A winch servo needs 30,000 of these compound gears a year. Heights are from the gear deck.

- The gear turns on a 1.46 mm steel pin standing on a fixed turret. The turret is 7.4 mm across up to 3.1, then 3.4 mm up to 5.05. A boss above the gear has its face at 13.1.
- It is driven by a 9-tooth acetal pinion, module 0.4, 25°, shift +0.25, height 1.5 to 4.2, axis 9.6 mm away. That pinion's wheel lies just below, with its top at 1.5.
- It drives a 24-tooth PBT wheel, module 0.6, 25°, shift −0.25, height 10.1 to 13.0, on the same axis as the driver. Under that wheel is a pinion of 4.14 mm radius, from 4.4 to 10.1.
- Ratios: 39:9 in, 3:1 out.
- The nearest wall is 8.3 mm from the gear's axis; above 11.7 it is 3.5 mm.
- Load on the driven wheel: 35 N at stall, about 47 N in a gust. 620 rpm, greased, damp air.

The turret stands inside the gear's own space, so the 39-tooth wheel hangs from a bell that covers it. The bell is 8 mm wide inside, which leaves 0.3 mm round the turret. Outside it is 10.2 mm and passes the neighbouring pinion by 9.6 − 5.1 − 4.14 = 0.36 mm.

A 6.4 mm stem carries the 8-tooth pinion up to its mate. The pinion is 3.4 mm long, so it covers the mate's 2.9 mm face. Its root stress is estimated at 68 MPa at stall and about 91 MPa in a gust. That calls for PA6-GF30, which breaks at 100 to 110 MPa when damp, and the gust case needs a test.

The bore is 1.5 mm and 7.9 mm long, which keeps the gear upright on a thin pin. All teeth and the bell pull along the axis, so a plain two-part mould makes it. The sprue stands inside the bell and is countersunk away.

The model, in CadQuery:

```python
"""Second gear. PA6-GF30: its bell covers the turret and joins wheel and pinion.

The origin lies on the gear's axis, in the lower face of the 39-tooth wheel, 2.0 above the gear deck.
"""

from math import acos, cos, hypot, radians, sin, tan, pi
import cadquery as cq

LEAD_IN = 0.3
BORE_LEAD_IN = 0.15
ROOM_R = 0.6


class Stage:
    def __init__(self, module, pinion, wheel, angle, shift, thinning, room):
        self.module, self.pinion, self.wheel = module, pinion, wheel
        self.angle, self.shift, self.thinning, self.room = angle, shift, thinning, room


FIRST_STAGE = Stage(0.4, 9, 39, 25, 0.25, 0.08, 0.2)  # 11 N and 50 MPa at stall
SECOND_STAGE = Stage(0.6, 8, 24, 25, 0.25, 0.05, 0.15)  # 35 N and 68 MPa at stall
TIP_TRIM = 0.08  # modules off each pinion's tip


def polar(r, degrees):
    return r * cos(radians(degrees)), r * sin(radians(degrees))


DECK_TOP = 22.6
FAR_BORE = 1.5
DECK_GAP, FACE_GAP = 0.3, 0.5
FIRST_WHEEL_W = 1.2
SECOND_WHEEL_W = 1.9
THIRD_WHEEL_W = 2.9
THIRD_PINION_W = 5.7
FIRST_FOOT = DECK_TOP + DECK_GAP
SECOND_FOOT = FIRST_FOOT + FIRST_WHEEL_W + FACE_GAP
THIRD_FOOT = SECOND_FOOT + SECOND_WHEEL_W + FACE_GAP
THIRD_STEP = THIRD_FOOT + THIRD_PINION_W
GEARS_TOP = THIRD_STEP + THIRD_WHEEL_W
BELL_D, BELL_TOP, BELL_WALL, STEM_D = 10.2, 28.8, 1.1, 6.4


def tip_radius(stage, pinion):
    return stage.module * (stage.pinion / 2 + 1 + stage.shift - TIP_TRIM if pinion else stage.wheel / 2 + 1 - stage.shift)


def teeth(stage, pinion, toward, z):
    """The outline of a stage's pinion or wheel at height z: a pinion turns a tooth toward its mate, a wheel a gap."""
    m, count, shift = (stage.module, stage.pinion, stage.shift) if pinion else (stage.module, stage.wheel, -stage.shift)
    alpha, pitch, step = radians(stage.angle), m * count / 2, 360 / count
    depth = (1 if pinion else 1 - TIP_TRIM) - shift  # how far the mate's tips reach under the pitch circle, in modules
    base, tip, root = pitch * cos(alpha), tip_radius(stage, pinion), pitch - m * (depth + stage.room)
    foot = hypot(base, max(pitch * sin(alpha) - m * depth / sin(alpha), 0))  # the involute ends here, and a full round joins the flanks
    middle_r = foot + 0.4 * (tip - foot)
    thickness = m * (pi / 2 + 2 * shift * tan(alpha) - stage.thinning)

    def point(r, middle, side):
        roll = acos(min(base / r, 1))
        half = thickness / (2 * pitch) + tan(alpha) - alpha - tan(roll) + roll
        return polar(r, middle + side * half * 180 / pi)

    first = toward if pinion else toward + step / 2
    outline = cq.Workplane("XY", origin=(0, 0, z)).moveTo(*point(foot, first, -1))
    for k in range(count):
        a = first + step * k
        outline = (
            outline
            .threePointArc(point(middle_r, a, -1), point(tip, a, -1))
            .threePointArc(polar(tip, a), point(tip, a, 1))
            .threePointArc(point(middle_r, a, 1), point(foot, a, 1))
            .threePointArc(polar(root, a + step / 2), point(foot, a + step, -1))
        )
    return outline.close()


def gear_bore(d, gate, end):
    """The room of a gear's reamed bore: a countersink takes the sprue away at one face, and the other has a moulded lead-in."""
    r = d / 2
    return (
        cq.Workplane("XZ")
        .polyline([(0, gate), (r + LEAD_IN, gate), (r, gate + LEAD_IN),
                   (r, end - BORE_LEAD_IN), (r + BORE_LEAD_IN, end), (0, end)])
        .close()
        .revolve(360, (0, 0), (0, 1))
    )


def drafted_round(r, z, height, angle):
    """A round boss or pocket that starts with radius r at height z, its wall leaning in by the draft angle."""
    end = r - height * tan(radians(angle))
    return cq.Workplane(obj=cq.Solid.makeCone(r, end, height, cq.Vector(0, 0, z)))


bell, stem, top = (z - SECOND_FOOT for z in (BELL_TOP, THIRD_STEP - FACE_GAP, GEARS_TOP))

wheel = teeth(FIRST_STAGE, False, 90, 0).extrude(SECOND_WHEEL_W)
cover = drafted_round(BELL_D / 2, SECOND_WHEEL_W, bell - SECOND_WHEEL_W, 2).edges(">Z").fillet(1.2)
neck = drafted_round(STEM_D / 2, bell, stem - bell, 1)
pinion = teeth(SECOND_STAGE, True, 90, stem).extrude(top - stem)
room = drafted_round(BELL_D / 2 - BELL_WALL, 0, bell - BELL_WALL, 2).edges(">Z").fillet(ROOM_R)

result = (
    wheel
    .union(cover)
    .union(neck)
    .union(pinion)
    .cut(room)
    .cut(gear_bore(FAR_BORE, bell - BELL_WALL, top))
)
```
